- Job: joins an air cylinder's piston rod to the back of a 5 mm S235 pusher plate that squares packs.
- Datum: the plate's back face, on the rod's axis, square to the plate.
- The rod ends in an M16 x 1.5 thread, 32 mm long; its shoulder stands 33 mm from the plate. An 8 mm thin lock nut must fit between this piece and the shoulder.
- Force: 1,180 N, both ways, once for each layer of packs.
- The plate's front must stay smooth, since packs slide along it.
- Indoor, with occasional spilt drinks.
- Quantity: 40 a year.

A 5 mm plate holds too little thread for a fastening that is pushed and pulled at every layer, and a nut in front would catch the packs. A threaded boss welded to the back solves both.

Its length is what the rod leaves: 33 mm to the shoulder less 8 mm for the lock nut makes 25 mm. The rod's thread stops 1 mm short of the plate, so 24 mm engages, one and a half diameters.

The outside is 30 mm, which leaves 7 mm of wall around the M16 x 1.5 thread and a ring long enough for the weld. The piece is turned from bright S235 bar and tapped through, so that the chips fall clear. S235 matches the plate for welding, and the two are zinc-plated together.

CAD program (CadQuery, mm):

```python
"""Rod boss."""

import cadquery as cq

BOSS = (30, 25)

result = (
    cq.Workplane("XY")
    .circle(BOSS[0] / 2)
    .circle(16 / 2)  # M16 x 1.5, the ISO 15552 rod end
    .extrude(BOSS[1])
)
```
